The front opening of a robot's frame is used to reach plugs and cable ties during assembly and repair. It needs a cover that goes on last.

- The frame's front is 200 mm wide and 120 mm high. Datum: the middle of its lower edge.
- Posts 20 mm wide stand at x = ±90, from z = 0 to 100, with a slot for M5 nuts down the middle of each. A beam lies across their tops.
- At z = 10 a recessed bolt head blocks each post's slot.
- Nothing may stick out past the frame's edges.
- Students want to see the wiring behind it.
- It carries no load but a knock from a shoe. Dry rooms, 5 a year.

A cover that is looked through and carries nothing can be a flat sheet of clear acrylic. I choose 3 mm, laser-cut.

It measures 198 x 116 mm, which leaves 1 mm free at each side and 2 mm at top and bottom, so a slightly crooked fit still doesn't overhang the frame. It lies flat over the recessed bolt heads.

Four 5.5 mm holes sit on the posts' centre lines at z = 45 and 90. That keeps the slot nuts away from the bolts at z = 10 and below the posts' tops at z = 100. With four M5 screws the cover comes off in a minute, and no hinge or catch is needed.

CAD program (CadQuery, mm):

```python
"""Front panel, drawn flat: x is the brief's x, and y is the height above the floor, which is the brief's z + 100."""

import cadquery as cq

SHEET = 3  # the panel's thickness
CLEAR = {3: 3.4, 4: 4.5, 5: 5.5}  # clearance holes, by thread
BAR = 20
WIDTH = 200
SIDE_Y = (WIDTH - BAR) / 2
FRONT_PANEL, FRONT_PANEL_SCREWS = (-99, 99, 102, 218), [(s * SIDE_Y, z) for s in (-1, 1) for z in (145, 190)]


def plate(span, screws, d, thickness=SHEET, corner=1.5):
    """A flat plate (x0, x1, y0, y1) on z = 0, with round holes of diameter d."""
    x0, x1, y0, y1 = span
    return (
        cq.Workplane("XY")
        .moveTo((x0 + x1) / 2, (y0 + y1) / 2)
        .rect(x1 - x0, y1 - y0)
        .extrude(thickness)
        .edges("|Z")
        .fillet(corner)
        .faces(">Z")
        .workplane(origin=(0, 0, thickness))
        .pushPoints(screws)
        .hole(d)
    )


result = plate(FRONT_PANEL, FRONT_PANEL_SCREWS, CLEAR[5])
```
